Design the padlock hasp of an outdoor junction box. It lies inside on the floor, pointing left, until someone swings it 90° to point out of the front by finger.

All sizes are from the pivot, on the floor's upper face. The pivot is a rivet with a 5.0 mm shoulder, 2.3 mm long; a 10 mm wave washer under its head presses on the hasp. A stop peg, 3.2 mm across and 0.9 mm high, stands 8.5 mm away, at 45° to the rear right.

The box's front wall lies 14.9 to 16.5 mm ahead. Its slot runs from 34 mm left to 14 mm right, at heights 5.0 to 9.8. The cover's outer face is at 18.1 mm; its slot is 25.4 mm wide, centred on the pivot, at heights 4.4 to 9.2.

The eye takes a 6.35 mm shackle in front of the cover. Allow 50 N sideways at the tip. Quantity: 20,000 a year.

The pivot is on the floor but the slots are higher, so the hasp is a joggled strip: a foot on the floor and a tongue at 6.4 to 8.0 mm, inside both slots. It is stamped from 1.6 mm galvanised sheet and tumbled, because fingers push it.

The tongue is 22 mm wide, 1.7 mm clear of the cover's slot at each side, and 32 mm long. An 8 mm eye at 24 mm starts 1.9 mm beyond the cover and leaves 4 mm of metal at the tip. The joggle's riser is 7.5 mm from the pivot, so the foot is flat out to 5.1 mm, just enough for the wave washer.

An arc slot in the foot, 3.8 mm wide, runs round the peg and stops the hasp at both ends. The 50 N at the tip becomes 50 x 32 / 8.5 = 188 N there, or 65 MPa on the peg's 3.2 x 0.9 mm side. The pivot hole is 5.3 mm, free on the shoulder.

The model, in OpenSCAD:

```openscad
// Hasp. Joggled tongue, pointing to -x. Origin: the pivot, under the foot.

$fn = 96;
eps = 0.01;

T = 1.6;  // 16 gauge galvanised sheet
R = T;  // inside radius of all bends
PIVOT_HOLE = 5.3;
HASP_W = 22;
HASP_TAIL = 14;
HASP_R = 5;
HASP_L = 32;
JOGGLE_X = 7.5;
JOGGLE_H = 6.4;
EYE_D = 8;  // for a 1/4 in shackle
EYE_X = 24;
HASP_OUT = 90;
PEG_D = 3.2;
PEG_ARM = 8.5;
QUADRANT_W = 3.8;  // the peg's slot in the hasp's foot
QUADRANT_ARC = HASP_OUT - (QUADRANT_W - PEG_D) / PEG_ARM * 180 / PI;

// Points along an arc about c, from angle a to angle b.
function arc(c, r, a, b) =
    let (n = ceil(abs(b - a) * $fn / 360))
    [for (i = [0:n]) let (t = a + (b - a) * i / n) c + r * [cos(t), sin(t)]];

// Section of the joggled sheet, a little over length at both ends.
module folded() {
    bend = R + T / 2;
    low = [-JOGGLE_X + bend, R + T];
    high = [-JOGGLE_X - bend, JOGGLE_H - R];
    polygon(concat(
        [[HASP_TAIL + eps, 0]],
        arc(low, R + T, 270, 180),
        arc(high, R, 0, 90),
        [[-HASP_L - eps, JOGGLE_H], [-HASP_L - eps, JOGGLE_H + T]],
        arc(high, R + T, 90, 0),
        arc(low, R, 180, 270),
        [[HASP_TAIL + eps, T]]
    ));
}

// Slot with round ends, along an arc about the pivot.
module quadrant() {
    a = QUADRANT_ARC / 2;
    r = QUADRANT_W / 2;
    polygon(concat(
        arc([0, 0], PEG_ARM + r, -a, a),
        arc(PEG_ARM * [cos(a), sin(a)], r, a, a + 180),
        arc([0, 0], PEG_ARM - r, a, -a),
        arc(PEG_ARM * [cos(a), -sin(a)], r, 180 - a, 360 - a)
    ));
}

// Outline from above, with the holes.
module plan() {
    difference() {
        translate([-HASP_L, -HASP_W / 2])
            offset(r = HASP_R) offset(delta = -HASP_R)
                square([HASP_L + HASP_TAIL, HASP_W]);
        circle(d = PIVOT_HOLE);
        translate([-EYE_X, 0])
            circle(d = EYE_D);
        quadrant();
    }
}

module hasp() {
    intersection() {
        rotate([90, 0, 0])
            linear_extrude(HASP_W + 2 * eps, center = true)
                folded();
        translate([0, 0, -eps])
            linear_extrude(JOGGLE_H + T + 2 * eps)
                plan();
    }
}

hasp();
```
